Design the support for a drone's flight controller, a box of 46 x 72 mm and 87 g that stands on a soft pad. It spans an opening in the deck 104 mm wide in x and about 154 mm long in y. From the opening's centre, the deck offers M3 threads at x ±58, y ±20, and two more at x ±58, y 0, where screws of the cover above pass through this part. Leads must still come up fore and aft of it, and it comes off for access to fuses below. The rotors shake it at 90 to 120 Hz. Make 500 a year.

A flat plate does the job: 130 x 84 mm, with 10 mm corners. It overlaps the opening by 13 mm on each side for the screws. At 84 mm it carries the 72 mm box and leaves about 35 mm of the opening free at each end for leads.

Vibration sets the thickness. At 1.9 mm, a strip 84 wide on a 116 mm span has a stiffness of about 100 N/mm. With the controller and half the plate's own mass, 115 g, that gives roughly 150 Hz, above the rotors' 120 Hz.

It is laser-cut from 6061, tumbled to take the edges off and anodised. All six holes are 3.4 mm, plain clearance for M3, so four screws free the plate once the cover is off.

The model, in OpenSCAD:

```openscad
// Controller bridge.

$fn = 96;

// Points of the first quadrant and their mirror images, in order round the origin.
function quartered(points) =
    let (half = concat(points, [for (i = [len(points) - 1 : -1 : 0]) [-points[i][0], points[i][1]]]))
    concat(half, [for (p = half) -p]);

CLEAR_3 = 3.4;  // clearance holes
DECK_T = 1.9;
BRIDGE = [130, 84, 10];  // length, width, corner radius
BRIDGE_SCREWS = quartered([[58, 20]]);
LID_SIDE_SCREWS = [[-BRIDGE_SCREWS[0][0], 0], [BRIDGE_SCREWS[0][0], 0]];  // through the bridge
CLINCH_NUTS = concat(BRIDGE_SCREWS, LID_SIDE_SCREWS);

module rounded_rectangle(length, width, r) {
    offset(r = r)
        square([length - 2 * r, width - 2 * r], center = true);
}

module bridge_sketch() {
    difference() {
        rounded_rectangle(BRIDGE[0], BRIDGE[1], BRIDGE[2]);
        for (p = CLINCH_NUTS)
            translate(p)
                circle(d = CLEAR_3);
    }
}

linear_extrude(height = DECK_T)
    bridge_sketch();
```
